- Underside skin of the left wing tip of an unmanned aircraft, from the seam with the inner wing to the very tip. It has spars and ribs behind it, but no lining, and gets knocked in handling.
- Datum: y outward from the seam, x forward from the straight trailing edge.
- Section NACA 4415; the chord is 370 × (1 - (y/1059)²)^0.41 mm, up to y = 1,055. The upper skin meets it at the chord plane.
- An aileron fills x = 0 to 75.5 from y = 5 to 933. It swings 20° each way on a flexible strip 14 mm wide, fixed under both skins and centred on x = 76.
- A servo inside must be reached from below. Its cover is 66 x 104 mm (x by y), centred on x = 186, y = 190, and lies on the outside of the skin.
- Ten a year.

With no lining to back it, this skin will be pushed in by fingers and grass. Polycarbonate springs back from a knock, so I form it from 0.4 mm PC sheet. Vacuum forming makes the double curve in one step, and a router then cuts outline and openings.

The aileron's bay is cut out up to x = 76.5. That leaves a 1 mm gap at the hinge line, which the flexible strip bridges. The bay ends at y = 935, 2 mm beyond the aileron. Outboard of it the skin keeps its full chord, and closes the tip.

The servo's window is 58 x 96 mm, so the cover laps it by 4 mm all round. Its corners have a 6 mm radius, which keeps cracks from starting there.

The model, in build123d:

```python
"""Left tip lower skin.

Here y runs from the root of the outer wing, so the seam, the brief's y = 0, lies at y = MID_SPAN = 1110.
"""

import math
from collections import namedtuple
from functools import cache
from build123d import *

ADD, CUT, KEEP = Mode.ADD, Mode.SUBTRACT, Mode.INTERSECT
UP, DOWN = 1, -1
Foil = namedtuple("Foil", "chord camber thickness")     # NACA four-digit section
Window = namedtuple("Window", "x y length width r")     # routed opening: middle, sizes along x and y, corner radius
SKIN = 0.4
SEAM = 0.1                      # glue line in slots and at butt joints
RIM_GAP = 0.09                  # half the glue line between two shells
EDGE = 0.8                      # half the trailing edge's thickness
CHORD = 370
WING_FOIL = Foil(CHORD, 0.04, 0.15)     # NACA 4415
MID_SPAN = 1110
TIP_SPAN = 1055
REAR_SPAR_X = 106
AILERON_CHORD, AILERON_END = 76, 2045
AILERON_SERVO = (200, 1300, 2)
HINGE_GAP = 1
SHROUD = 4
TAIL_BAY = Window(126, -18, 58, 70, 6)


def block(x0, x1, y0, y1, z0, z1, mode=ADD, r=0):
    """A box between limits, its upright edges rounded to r."""
    with BuildSketch(Plane.XY.offset(min(z0, z1)), mode=Mode.PRIVATE) as plan:
        with Locations(((x0 + x1) / 2, (y0 + y1) / 2)):
            if r:
                RectangleRounded(abs(x1 - x0), abs(y1 - y0), r)
            else:
                Rectangle(abs(x1 - x0), abs(y1 - y0))
    extrude(plan.sketch, abs(z1 - z0), mode=mode)


def windows(openings, z0=-200, z1=200, mode=CUT):
    """Openings cut along z."""
    with BuildSketch(Plane.XY.offset(z0), mode=Mode.PRIVATE) as plan:
        for w in openings:
            with Locations((w.x, w.y)):
                if w.length == w.width == 2 * w.r:
                    Circle(w.r)
                elif min(w.length, w.width) == 2 * w.r:
                    SlotOverall(max(w.length, w.width), 2 * w.r, rotation=90 * (w.width > w.length))
                else:
                    RectangleRounded(w.length, w.width, w.r)
    extrude(plan.sketch, z1 - z0, dir=(0, 0, 1), mode=mode)


def steps(a, b, count):
    return [a + (b - a) * k / count for k in range(count + 1)]


def foil_z(foil, u, side):
    half = 5 * foil.thickness * (0.2969 * u ** 0.5 - 0.126 * u - 0.3516 * u ** 2 + 0.2843 * u ** 3 - 0.1036 * u ** 4)
    mean = foil.camber * (1 - ((u - 0.4) / (0.4 if u < 0.4 else 0.6)) ** 2)
    return foil.chord * (mean + side * half) + side * EDGE * u


def foil_slope(foil, x, side):
    u = 1 - x / foil.chord
    return math.atan2(foil_z(foil, u, side) - foil_z(foil, u + 1e-9, side), 1e-9 * foil.chord)


def foil_points(foil, y, side, inset, back, front=math.inf):
    """One side of a section, from the leading edge or from x = front, to x = back."""
    points = []
    for t in steps(*(math.sqrt(max(1 - x / foil.chord, 0)) for x in (front, back)), 16):
        x = foil.chord * (1 - t * t)
        slope = foil_slope(foil, x, side)
        points.append(Vector(x + side * inset * math.sin(slope), y, foil_z(foil, t * t, side) - side * inset * math.cos(slope)))
    return points


def spline(points, **more):
    return Edge.make_spline(points, parameters=list(range(len(points))), **more)


def skirted(curve, z):
    """Half a section, carried on past the seam and closed at z."""
    a, b = curve @ 0, curve @ 1
    flare = (b - a).normalized() * abs(z) / 8
    corners = [b, Vector(b.X + flare.X, b.Y + flare.Y, z), Vector(a.X - flare.X, a.Y - flare.Y, z), a]
    return Wire([curve, *(Edge.make_line(p, q) for p, q in zip(corners, corners[1:]))])


def tip_foil(y):
    """The section at a station of the outer wing: the leading edge curves back to a straight trailing edge."""
    out = max(y - MID_SPAN, 0) / (TIP_SPAN + 4)
    return WING_FOIL._replace(chord=CHORD * (1 - out * out) ** 0.41)


@cache
def tip_body(side, inset=0, skirt=1):
    reach = TIP_SPAN + 4
    stations = [MID_SPAN + reach * math.sin(a) for a in steps(-0.01, math.asin(TIP_SPAN / reach), 30)]
    back = inset if inset < EDGE else 4 * inset

    def half_section(y):
        sweep = math.atan(tip_foil(y - 1).chord - tip_foil(y).chord)
        return skirted(spline(foil_points(tip_foil(y), y - inset * math.tan(sweep / 2), side, inset, back)), -side * skirt)

    return Solid.make_loft([half_section(y) for y in stations])


Surface = namedtuple("Surface", "foil_at hinge y0 y1 servo web rise")       # the hinge spar rises from the hinge to the web
AILERON = Surface(tip_foil, AILERON_CHORD, MID_SPAN + 5, AILERON_END - 2, AILERON_SERVO, REAR_SPAR_X, 13)


def shell(outer, room, side, openings=(), x=(-3000, 3000), y=(-3000, 3000)):
    with BuildPart() as part:
        add(outer)
        block(*x, *y, side * RIM_GAP, side * 300, KEEP)
        add(room, mode=CUT)
        if openings:
            windows(openings)
    return part.part


def tip_skin(side, y0, y1, openings=(), x=(-3000, 3000), outside=0, wall=SKIN):
    return shell(tip_body(side, outside), tip_body(side, outside + wall), side, openings, x, (y0, y1))


def flap_bay(surface, side, y0, y1):
    front = surface.hinge + (SHROUD if side == UP else HINGE_GAP / 2)
    return Window((front - 10) / 2, (y0 + y1) / 2, front + 10, y1 - y0, 2.5)


def servo_window(surface):
    return Window(surface.servo[0] - 14, surface.servo[1], 58, 96, 6) if surface is AILERON else TAIL_BAY._replace(y=surface.servo[1] + TAIL_BAY.y)


TIP_OPENINGS = {UP: [flap_bay(AILERON, UP, MID_SPAN - 10, AILERON_END)],
                DOWN: [servo_window(AILERON), flap_bay(AILERON, DOWN, MID_SPAN - 10, AILERON_END)]}


@cache
def make_left_tip_lower_skin():
    return tip_skin(DOWN, MID_SPAN + SEAM, 3000, TIP_OPENINGS[DOWN])


result = make_left_tip_lower_skin()
```
